- Half of the largest ring in a nest that people spin by hand. Two halves make the ring: 400 a year.
- Datum: the ring's centre, with the axle in the ring's plane.
- At each end it meets a steel bearing boss on the axle, from 144.8 to 157 mm out. From its inner end, the boss is 8 mm across, swells to a 9.5 mm belt between about 3.5 and 8.3 mm, and tapers to 7.5 mm.
- The next ring sweeps out to 142 mm, and to 143.2 mm beside the axle, where its boss ends at 144 mm. A fixed tube lies outside, from 163 mm. A pin head on it reaches in to about 160.5 mm, and its bushes, on the axle, to 157.8 mm. Bosses and bushes keep a gap of their own along the axle, 0.8 mm, filled by a washer below the centre and open above; this part sets it, by where it holds its bosses.
- The ring must balance about the axle, lie flat, and pass both neighbours with at least 1 mm to spare.
- One welder joins the parts. There is no money for press tools.
- Dark finish, dry rooms.

A flat half ring without press tools is a laser job, from 2.66 mm S235 sheet, which welds to the boss and can be blackened.

- **Radii:** 146 mm inside and 155 mm outside. That clears the next ring by 4 mm, the tube by 8 mm and the pin head on the tube by about 5.5 mm.
- **Ends:** over the last 5 mm the band flares from 9 to about 10.6 mm, to blend into the boss. The flare still clears the next ring's flare by about 2.4 mm, and the next boss and the tube's bushes by about 1.6 mm.
- **Notches:** each end is cut to the boss's own outline, about 1 mm deep at the belt. The belt drops into the notch and fixes where the boss sits along the axle, so the welder has no span to measure. That leaves the boss its 0.8 mm at either end, from 144 to 144.8 mm and from 157 to 157.8 mm.
- **Balance:** the outline is the same above and below the centre, and both halves are cut alike, so the finished ring is symmetric about the axle.

CAD program (CadQuery, mm):

```python
"""Band 1. Half a ring, lying flat with the axis along y. Its ends widen, and are notched to fit the bosses."""

from math import sqrt
import cadquery as cq

RING_R, RING_PITCH, BAND_W = 155, 13, 9
BAND_T = 2.66  # 12 gauge sheet
BLEND_L, BLEND_END = 5, 0.8  # the ends of the bands are cut with a flare; the weld beads are left out
BOSS_D, BOSS_INSET, BOSS_EDGE_R = 8, 1.2, 0.5
BELT_D, BELT_FROM, BELT_TO, BELT_RAMP, BELT_R, NOSE_D = 9.5, 3, 8.5, 1, 1.5, 7.5
BOSS_GAP = 0.8
COVE_R = 0.6
BOSS_L = RING_PITCH - BOSS_GAP
STACK_OUT = RING_R - BAND_W - BOSS_INSET + BOSS_L


def boss_start(ring):
    """Distance from the rings' common centre to the inner end of a ring's boss."""
    return STACK_OUT - ring * RING_PITCH + BOSS_GAP


def half_section(corners):
    """Section of a turned piece, from (radius, height, corner radius) rows, as a plate thicker than the band."""
    section = (
        cq.Workplane("XY", origin=(0, 0, -BAND_T))
        .polyline([c[:2] for c in corners])
        .close()
        .extrude(2 * BAND_T)
    )
    for x, y, r in corners:
        if r:
            section = section.edges(cq.selectors.NearestToPointSelector((x, y, 0))).fillet(r)
    return section


def boss_section():
    """From its heel, which faces the ring's centre, over the belt to its nose."""
    return half_section([
        (0, 0, 0), (BOSS_D / 2, 0, BOSS_EDGE_R), (BOSS_D / 2, BELT_FROM - BELT_RAMP, COVE_R), (BELT_D / 2, BELT_FROM, BELT_R),
        (BELT_D / 2, BELT_TO, BELT_R), (NOSE_D / 2, BOSS_L, BOSS_EDGE_R), (0, BOSS_L, 0)])


def flared_sector(r, end):
    """Quarter disc whose rim leaves the circle in a tangent arc to the end point."""
    x = end[0] + BLEND_L
    return (
        cq.Workplane("XY", origin=(0, 0, -BAND_T / 2))
        .moveTo(r, 0)
        .threePointArc((r * sqrt(0.5), r * sqrt(0.5)), (x, sqrt(r**2 - x**2)))
        .tangentArcPoint(end, relative=False)
        .lineTo(end[0], 0)
        .close()
        .extrude(BAND_T)
    )


ring = 1

low = boss_start(ring)
inner, side, notch = low + BOSS_INSET, NOSE_D / 2, boss_section().translate((0, low, 0))

band = (
    flared_sector(inner + BAND_W, (side, low + BOSS_L - BLEND_END))
    .cut(flared_sector(inner, (side, low + BLEND_END)))
    .cut(notch)
    .mirror("XZ", union=True)
)

result = band
```
